Each eye of a toy dinosaur is a blue, glowing dome 20 mm across, and 200,000 are needed a year. Taking the seat's floor in the head as datum, a collar of 20.12 mm bore stands 1 mm high round it, and in the middle a 3 mm blue diode rises to 2.1 mm. The dome should stand out by no more than 5 mm, show some depth when lit, stay in place under a 90 N pull and not splinter when the toy falls.

A part that glows and gets dropped wants a clear plastic that doesn't shatter, so it is polycarbonate, tinted blue and injection moulded.

The dome is 4.6 mm high and hollow, 1.2 mm thick at its crown. That leaves 3.4 mm inside, so the diode's tip has 1.3 mm to spare. A ring-shaped rib of 7 mm radius stands on the inside and shows through as an inner circle, which gives the eye depth without print or a second piece.

The rim is straight for 1.1 mm and stands in the collar with 0.06 mm round it for cement. The rim's foot alone offers about 70 mm² to glue, so a 90 N pull is some 1.3 MPa; a smooth dome is hard to grip anyway. A flat takes 0.15 mm off one side of the rim. The gate lies there, and what is left of it neither shows nor jams in the seat.

CAD program (CadQuery, mm):

```python
"""Eye lens."""

import math
import cadquery as cq

GATE_FLAT = 0.15
EYE_D = 20


def dome(r, low, top):
    """A solid cap: a cylinder of radius r up to the height low, then a sphere up to the axis at top."""
    ball = (r * r + (top - low) ** 2) / (2 * (top - low))
    return (
        cq.Workplane("XZ")
        .lineTo(r, 0)
        .lineTo(r, low)
        .threePointArc((r / 2, top - ball + math.sqrt(ball * ball - r * r / 4)), (0, top))
        .close()
        .revolve(360, (0, 0, 0), (0, 1, 0))
    )


def make_lens(d, high, *rings):
    """A domed cap; rings: the radii of the ribs that show through it."""
    r = d / 2
    hollow = dome(r - 1.2, 0.2, high - 1.2)
    for rib in rings:
        hollow = hollow.cut(
            cq.Workplane("XY", origin=(0, 0, 0.1))
            .circle(rib + 0.6)
            .circle(rib - 0.6)
            .extrude(high - 0.1)
        )
    gate = cq.Workplane("YZ", origin=(r - GATE_FLAT, 0, 0)).rect(d, 3 * high).extrude(1)
    return dome(r, 1.1, high).cut(hollow).cut(gate)


result = make_lens(EYE_D, 4.6, 7)
```
